A spur pinion is held on its motor shaft by an M10 screw in the shaft's end. The washer passes the screw's pull to the pinion.

- The pinion's end has a recess 35 mm across and 12 mm deep. On its floor opens the 28 mm shaft bore, empty for the next 20 mm.
- The screw is 45 mm long, with a head of 16 mm. The shaft's thread is 22 mm deep.
- The screw is set to 5 kN and secured with thread locker. The spur teeth give no thrust.
- Runs in gear oil at up to 4,000 rpm.
- Quantity: 300 a year.

Because the shaft ends 20 mm short, the washer has to bridge an open bore of 28. It bends like a dished ring between the screw's head and the recess floor, and that sets its thickness.

At 6 mm the bending is 5,000 × 8.75 / (2π) = 7.0 N m over a section of 11.5 × 6² / 6 = 69 mm³, or 101 MPa on average. It peaks at the hole's edge, at 6 × 6,960 / (6² × 5.5 × ln(34 / 11)) = 187 MPa. S355 bears this. The screw's full preload would dish the washer, so the 5 kN is a real limit, about 10 N m on the wrench.

The outside is 34, which leaves half a millimetre all round in the recess, and the hole is 11. Through 6 and 20 mm the screw still reaches 19 mm into the shaft.

A flat ring is cut by laser and tumbled, so that no burr gets into the oil.

CAD program (CadQuery, mm):

```python
"""A1 pinion washer."""

import cadquery as cq

CLEAR = {3: 3.4, 4: 4.5, 5: 5.5, 6: 6.6, 8: 9, 10: 11, 12: 13.5, 16: 17.5, 20: 22, 24: 26}

end_thread = (10, 22)
washer = (34, 6)

result = (
    cq.Workplane("XY")
    .circle(washer[0] / 2)
    .circle(CLEAR[end_thread[0]] / 2)
    .extrude(washer[1])
)
```
